- Two of these posts stand in the rear column of a restaurant robot and hold one end of its four shelves; 3,000 are needed a year.
- Datum: the foot, on the post's centre line. The shelves are in front.
- Foot: stands on a 5 mm plate, with M6x16 screws from below at 14 mm either side of centre.
- Shelves: an M5 screw from behind at 109, 320, 531 and 742 mm up. Round each, in front, a hollow M10x1 adjusting screw 9.5 mm long; it must turn back behind the post's front face plus a 3 mm liner, and its 5.5 mm key comes from behind.
- Liner on the front: M3 at 305.5 and 727.5 mm. Cover on the back: M4 at 46, 366 and 781 mm.
- Room: 20 mm from liner to cover, 55 mm across.
- Load: 28 N m fore and aft at the foot.

Everything is fixed to two opposite faces, and the section is the same all the way up. That makes it an extrusion: 6063-T6, sawn to 800 mm, then drilled and tapped.

The 40 x 20 mm section fills the depth between liner and cover. Two 5 mm round ports, 28 mm apart, run its whole length and are tapped M6 at the foot, so no end plate is needed. Hollows save metal, while the middle of both faces stays 5 mm thick for the M3 and M4 threads.

At each shelf a 6.6 mm hole passes screw and key. The M10 thread in front is 7.5 mm deep; with the liner's 3 mm that makes 10.5 mm, so the 9.5 mm adjusting screw disappears.

Even if the whole 28 N m reached the lowest shelf's holes, with a 10 mm strip taken out of the full depth, the stress would be about 20 MPa.

CAD program (FreeCAD, mm):

```python
"""Rear upright."""

import FreeCAD as App
import Part
from FreeCAD import Vector


SHELF_Z = [343 + 211 * k for k in range(4)]  # undersides
SHELF_T = 11
CLEAR = {3: 3.4, 4: 4.5, 5: 5.5, 6: 6.6}  # clearance holes, ISO 273 medium
DECK_Z = (249, 254)
POST_THREAD = 16
UPRIGHT = (40, 20, 800)
UPRIGHT_PORT = 14
UPRIGHT_WALL = 5  # of its two faces
SHELF_SCREW = 20  # above a shelf's underside
SHELF_SLEEVE = (10, 1, 9.5)
SLEEVE_THREAD = 7.5  # deep, so that a sleeve goes back behind the liner's face
LINER_SCREW_Z = [z + SHELF_T / 2 for z in SHELF_Z[1::2]]  # behind two of the shelves
REAR_COVER_SCREW_Z = (300, 620, 1035)


def peg(start, way, length, d):
    """A round boss or pin of diameter d at its start."""
    return Part.makeCylinder(d / 2, length, Vector(*start), Vector(*way))


SHELF_SCREW_Z = [z + SHELF_SCREW for z in SHELF_Z]


def pair(x):
    return (-x, x)


def rounded_bar(x, y, size, r):
    """An upright bar as long as the part, centred on x, y, with rounded corners."""
    width, depth = size
    length = UPRIGHT[2]
    bar = Part.makeBox(width, depth, length, Vector(x - width / 2, y - depth / 2, 0))
    return bar.makeFillet(r, [e for e in bar.Edges if abs(e.Length - length) < 1e-6])


def windows(shape, points, size, r):
    return shape.cut([rounded_bar(x, y, size, r) for x, y in points])


def bores(shape, points, way, length, d):
    """Cuts round holes into the part that is being built."""
    return shape.cut([peg(p, way, length, d) for p in points])


def upright_profile():
    width, depth, length = UPRIGHT
    profile = rounded_bar(0, 0, (width, depth), 1.5)
    profile = windows(profile, [(0, 0)], (7, depth - 2 * UPRIGHT_WALL), 1)
    profile = windows(profile, [(x, y) for x in pair(12) for y in pair(6.2)], (12, 3.2), 1)
    profile = bores(profile, [(x, 0, 0) for x in pair(UPRIGHT_PORT)], (0, 0, 1), length, 5)
    return windows(profile, [(x, 0) for x in pair(7.5)], (3, 5), 1)


REAR_CROSS_HOLES = {CLEAR[6]: SHELF_SCREW_Z}  # they pass the key for the sleeves
REAR_THREADS = {(3, -1): LINER_SCREW_Z, (SHELF_SLEEVE[0], -1): SHELF_SCREW_Z, (4, 1): REAR_COVER_SCREW_Z}

part = upright_profile()
part = bores(part, [(x, 0, 0) for x in pair(UPRIGHT_PORT)], (0, 0, 1), POST_THREAD, 6)
for d, heights in REAR_CROSS_HOLES.items():
    part = bores(part, [(0, -UPRIGHT[1] / 2, z - DECK_Z[1]) for z in heights], (0, 1, 0), UPRIGHT[1], d)
for (d, face), heights in REAR_THREADS.items():
    mouths = [(0, face * UPRIGHT[1] / 2, z - DECK_Z[1]) for z in heights]
    sleeve, pitch, _ = SHELF_SLEEVE
    part = bores(part, mouths, (0, -face, 0), SLEEVE_THREAD if d == sleeve else UPRIGHT_WALL + 1, d)
    if d == sleeve:
        part = bores(part, mouths, (0, -face, 0), SLEEVE_THREAD + 3 * pitch, d - pitch)

result = part
Part.show(result)
```
